Each end of a stator stack needs an insulating cover that shapes the coils while a needle winds them. One design must serve both ends, so 3,000 are needed a year.

Take heights from the stack's end face. The stack has a 32 mm bore and twelve teeth 4 mm wide. The slots between them run from radius 17.2 to 25.5 mm, with mouths 3.2 mm wide that must stay open. A liner 0.25 mm thick covers each slot's walls and stands 1 mm out of the stack. Three 2 mm holes lie evenly on a 54 mm circle, each in line with a tooth.

Each tooth gets twelve turns of 0.91 mm wire, between radii 17.9 and 25.4 mm. Wires from coil to coil run round the outside at radius 28 mm, up to 5.5 mm high, and need something to lie against. The cover must pass a 57 mm housing bore, and there is room for 7 mm of height, with two exceptions. At the rear end, the leads' cable tie leaves only 6.2 mm over the outer end of one tooth. At the front end, which has no wires from coil to coil, the cap's rim leaves only 3 mm outside radius 27 mm. The winding may reach 130 °C.

Twelve identical wire guides on one ring call for a moulding. PA6-GF30 V0 is stiff enough for thin posts under wire tension, and it insulates. The mould parts on the flat face that lies on the stack.

A 2 mm cover, 56.4 across, carries a saddle over each tooth. The saddle is 3 high with a back of 2 mm radius, so the wire bends round no sharp edge. Inside, a fence 1 mm thick and 5 high keeps the coils out of the bore. It is interrupted at the slot mouths for the needle. Outside, twelve posts reach 6 mm; they hold the coils on one side and guide the connecting wires on the other. They end at radius 26.6 mm, inside the front cap's rim, and stay 0.2 mm under the cable tie. Fence and posts have 1° of draft.

Three 1.7 mm pegs enter the stack's holes, and their pattern also fits the other end. A flat 0.6 deep on the rim sinks the gate's stub, so it passes the housing bore.

CAD program (CadQuery, mm):

```python
"""End insulator."""

from math import cos, radians, sin
import cadquery as cq

EDGE_BREAK = 0.3
KEY_ANGLE = 270
SLOTS = 12
SLOT_ANGLE = 360 / SLOTS
TOOTH_W = 4
MOUTH_W = 3.2
SLOT_IN = 17.2
SLOT_OUT = 25.5
PEG_PCD = 54
PEG_D = 1.7
PEG_L = 2.5
PEGS = 3
COVER_D, COVER_T, SADDLE_H = 56.4, 2, 3  # end insulator
GATE_FLAT = 0.6  # on its rim: sinks the gate's stub, so that it passes the housing's bore
FENCE_BORE, FENCE_H = 32.4, 3
POST_IN, POST_T, POST_W, POST_H = 25.4, 1.2, 2.6, 4
DRAFT = 1


def polar(radius, angle):
    return radius * cos(radians(angle)), radius * sin(radians(angle))


PEG_PLACES = [polar(PEG_PCD / 2, KEY_ANGLE + 360 / PEGS * k) for k in range(PEGS)]

shoes = (
    cq.Sketch()
    .circle(SLOT_IN)
    .circle(FENCE_BORE / 2, mode="s")
    .parray(SLOT_IN, SLOT_ANGLE / 2, 360, SLOTS)
    .rect(TOOTH_W, MOUTH_W, mode="s")
    .reset()
    .clean()
)

# on one tooth, round for the wire, from inside the fence to the post
saddle_in = (FENCE_BORE / 2 + SLOT_IN) / 2
saddle = (
    cq.Workplane("YZ", origin=(saddle_in, 0, 0))
    .moveTo(-TOOTH_W / 2, 0)
    .lineTo(TOOTH_W / 2, 0)
    .lineTo(TOOTH_W / 2, SADDLE_H - TOOTH_W / 2)
    .threePointArc((0, SADDLE_H), (-TOOTH_W / 2, SADDLE_H - TOOTH_W / 2))
    .close()
    .extrude(POST_IN + POST_T / 4 - saddle_in)
)

insulator = (
    cq.Workplane("XY")
    .circle(COVER_D / 2)
    .polygon(SLOTS, 2 * SLOT_OUT / cos(radians(SLOT_ANGLE / 2)))
    .extrude(COVER_T)
)
tabs = (
    cq.Workplane("XY")
    .polarArray(POST_IN + POST_T, 0, 360, SLOTS)
    .rect(2 * POST_T, TOOTH_W)
    .extrude(COVER_T)
)
gate = (
    cq.Workplane("XY")
    .center(COVER_D / 2, 0)
    .rect(2 * GATE_FLAT, COVER_D)
    .extrude(COVER_T)
)
insulator = (
    insulator.union(tabs)
    .cut(gate)
    .union(cq.Workplane("XY").placeSketch(shoes).extrude(COVER_T))
)
for k in range(SLOTS):
    insulator = insulator.union(saddle.rotate((0, 0, 0), (0, 0, 1), k * SLOT_ANGLE))

# a fence keeps the coils out of the bore; posts hold them from outside and guide the links
fence = (
    cq.Workplane("XY", origin=(0, 0, COVER_T))
    .placeSketch(shoes)
    .extrude(FENCE_H, taper=DRAFT)
)
posts = (
    cq.Workplane("XY", origin=(0, 0, COVER_T))
    .polarArray(POST_IN + POST_T / 2, 0, 360, SLOTS)
    .rect(POST_T, POST_W)
    .extrude(POST_H, taper=DRAFT)
)
pegs = cq.Workplane("XY").pushPoints(PEG_PLACES).circle(PEG_D / 2).extrude(-PEG_L)
insulator = (
    insulator.union(fence)
    .union(posts)
    .union(pegs)
    .faces("<Z")
    .edges()
    .chamfer(EDGE_BREAK)
)

result = insulator
```
